This part links the shoulder and elbow housings of a collaborative robot arm and lets the harness pass inside.

Take the shoulder's joint plane as z = 0; the elbow's is at z = 210 mm, mirrored. Each housing offers a 94 H7 socket whose rim stands 3 mm toward the other housing and whose floor lies 10 mm behind its plane. The rim is 108 mm across, and a rubber band over it finishes flush at 116 mm.

4 mm behind each plane the socket has ten 4.5 mm radial holes for M4 screws, at 18° and every 36°, and four 5 mm holes for spring pins at 0, 72, 180 and 288°.

The shoulder's drive bends the tube with up to 204 N m. The base's drive can add as much at the same time: it twists the tube when the arm stands upright, and bends it sideways when the arm is level. The arm works in grinding dust, and its weight loads the shoulder. We need 500 a year.

The load is twist, and bending from any side, and weight counts, so I use a round tube in 6061-T6. It is turned in one piece from thick-walled tube and cross-drilled; a welded flange would need truing afterwards.

Both ends are spigots of 93.98 mm, 12.5 mm long, with their tips 0.5 mm short of the socket floors. The 116 mm collars therefore seat on the rims and set the length. The spigot wall is 8 mm, which gives the M4 threads two diameters.

Between the collars the tube narrows over 60 mm arcs to 88 mm outside and 76 mm inside. There the section modulus is 29,700 mm³. With the arm level the two moments make √2 × 204 = 288 N m of bending, which gives 9.7 MPa. With it upright, 6.9 MPa from bending and 3.4 MPa of shear from the twist come to an equivalent 9.1 MPa. Under 288 N m over 204 mm the far end moves about 0.07 mm. The 6 mm wall is ample on both counts.

The hole patterns are the same at both ends, so the tube can go in either way round.

CAD program (CadQuery, mm):

```python
"""Upper arm tube."""

import math
import cadquery as cq

UPPER_ARM = 360
LEAD_IN = 0.5
SEAM_PLAY = 0.01  # the least, in a bored H7 socket: the radial screws close it and clamp metal on metal


class Seam:
    """A spigot in a socket, held by radial screws and pins under a rubber band. z = 0 is the joint plane."""

    skin = 58  # radius outside
    socket = 47
    gap = 8  # from the step behind the housing's rim to the joint plane
    enter = 3  # the housing's rim stands so far past the joint plane; the collar seats on it
    floor = 10
    rim = 8  # wall of the spigot
    screw = 4
    pin = 5


SEAM_SCREWS = 10
SEAM_PINS = (0, 72, 180, 288)

BRANCH = 75
UPPER_WAIST, UPPER_BORE, UPPER_FLARE = 44, 38, 60
UPPER_SPAN = UPPER_ARM - 2 * BRANCH


def flare(waist, skin, start, end):
    """The middle of an arc that leaves the waist smoothly at start and reaches the skin at end."""
    radius = ((end - start) ** 2 + (skin - waist) ** 2) / (2 * (skin - waist))
    return waist + radius - math.sqrt(radius**2 - (end - start) ** 2 / 4), (start + end) / 2


tip, land = 0.5 - Seam.floor, Seam.enter + 1
spigot, mouth = Seam.socket - SEAM_PLAY, Seam.socket - Seam.rim
waist_z = land + UPPER_FLARE
flare_r, flare_z = flare(UPPER_WAIST, Seam.skin, waist_z, land)

# Half section (radius, z) of one end, from the bore to the skin
half = [
    (UPPER_BORE, 12),
    (mouth, 10),
    (mouth, tip + LEAD_IN),
    (mouth + LEAD_IN, tip),
    (spigot - LEAD_IN, tip),
    (spigot, tip + LEAD_IN),
    (spigot, Seam.enter),
    (Seam.skin, Seam.enter),
    (Seam.skin, land),
]
other_half = [(r, UPPER_SPAN - z) for r, z in reversed(half)]

tube = (
    cq.Workplane("XZ")
    .polyline(half)
    .threePointArc((flare_r, flare_z), (UPPER_WAIST, waist_z))
    .lineTo(UPPER_WAIST, UPPER_SPAN - waist_z)
    .threePointArc((flare_r, UPPER_SPAN - flare_z), other_half[0])
    .polyline(other_half[1:], includeCurrent=True)
    .close()
    .revolve(360, (0, 0), (0, 1))
)

# Radial screw and pin holes through the wall of both spigots
screw_angles = [360 * (k + 0.5) / SEAM_SCREWS for k in range(SEAM_SCREWS)]
for z in (-Seam.gap / 2, UPPER_SPAN + Seam.gap / 2):
    for d, angles in ((Seam.screw, screw_angles), (Seam.pin, SEAM_PINS)):
        hole = cq.Workplane("YZ", origin=(mouth - 1, 0, z)).circle(d / 2).extrude(Seam.rim + 2)
        for angle in angles:
            tube = tube.cut(hole.rotate((0, 0, 0), (0, 0, 1), angle))

result = tube
```
